The swinging head of a pipe saw turns on a 30 mm shaft, and this bearing eye, one on each of two posts, holds the shaft's bush. From the shaft's axis, the post's top is 33 mm down, 30 mm thick, and runs from 5 mm on one side to 55 mm on the other, where it has two M8 threads at 43 mm, 15 mm apart along the shaft; the bush is 38 mm outside and 25 mm long, including a 4 mm flange of 46 mm diameter against the inner face, and a rotating flange on the shaft leaves 31 mm of room along it. When the head is driven onto its depth stop, the cylinder's 1,178 N acting at 143 mm meets a stop at 87 mm, so the eye nearer the cylinder is lifted with about 0.62 × 1,178 + 1,940 / 2 = 1,700 N; supply 40 a year.

This eye is pulled upward off its post, and the screws can only sit to one side of it. That shapes the part: a round eye with a foot 20 mm high running out to the post's far edge. The M8 heads at 43 mm just clear the fillet beside the eye.

The lift tips the block about the foot's toe, 55 mm from the axis and 12 mm from the screws. Each screw takes 1,700 × 55 / 12 / 2 = 3.9 kN, well within an M8's preload. The foot is weakest at the two 9 mm holes: 1,700 × 43 / (12 × 20² / 6) = 91 MPa, about two fifths of the yield strength of S235.

The block is 30 mm thick, like the post, and leaves 1 mm to the rotating flange. Around the bush 9 mm of steel remains. It is milled from S235, with sole and bore cut from one zero, so that both eyes hold the shaft at the same height. The 37.98 mm bore grips the bush.

The part in CadQuery (millimetres):

```python
"""Pivot block."""

import cadquery as cq

N7 = 0.02
PIVOT_X = -227
PIVOT_Z = 373
PIVOT_D = 30
POST_X = (-232, -172)
POST_T = 30
POST_TOP = 340
BLOCK_SCREW_X = -184
BLOCK_FOOT_H = 20
PIVOT_BUSH = (PIVOT_D, 38, 25, 46, 4)
CLEAR = {3: 3.4, 4: 4.5, 5: 5.5, 6: 6.6, 8: 9, 10: 11, 12: 13.5, 16: 17.5}

BLOCK_SCREWS_Y = (-7.5, 7.5)

sole, toe = POST_TOP - PIVOT_Z, POST_X[1] - PIVOT_X

eye = (
    cq.Workplane("XZ")
    .moveTo(-28, sole)
    .lineTo(toe, sole)
    .lineTo(toe, sole + BLOCK_FOOT_H)
    .lineTo(28, sole + BLOCK_FOOT_H)
    .lineTo(28, 0)
    .threePointArc((0, 28), (-28, 0))
    .close()
    .extrude(POST_T / 2, both=True)
    .edges(cq.selectors.NearestToPointSelector((28, 0, sole + BLOCK_FOOT_H)))
    .fillet(8)
)

# A bore on the axis with a lead-in at both mouths.
eye = (
    eye.copyWorkplane(cq.Workplane("XZ", origin=(0, -POST_T / 2, 0)))
    .hole(PIVOT_BUSH[1] - N7)
    .edges("%CIRCLE")
    .edges(cq.selectors.RadiusNthSelector(1))
    .chamfer(0.5)
)

eye = (
    eye.copyWorkplane(cq.Workplane("XY", origin=(0, 0, sole + BLOCK_FOOT_H)))
    .pushPoints([(BLOCK_SCREW_X - PIVOT_X, y) for y in BLOCK_SCREWS_Y])
    .hole(CLEAR[8], BLOCK_FOOT_H)
)

result = eye
```
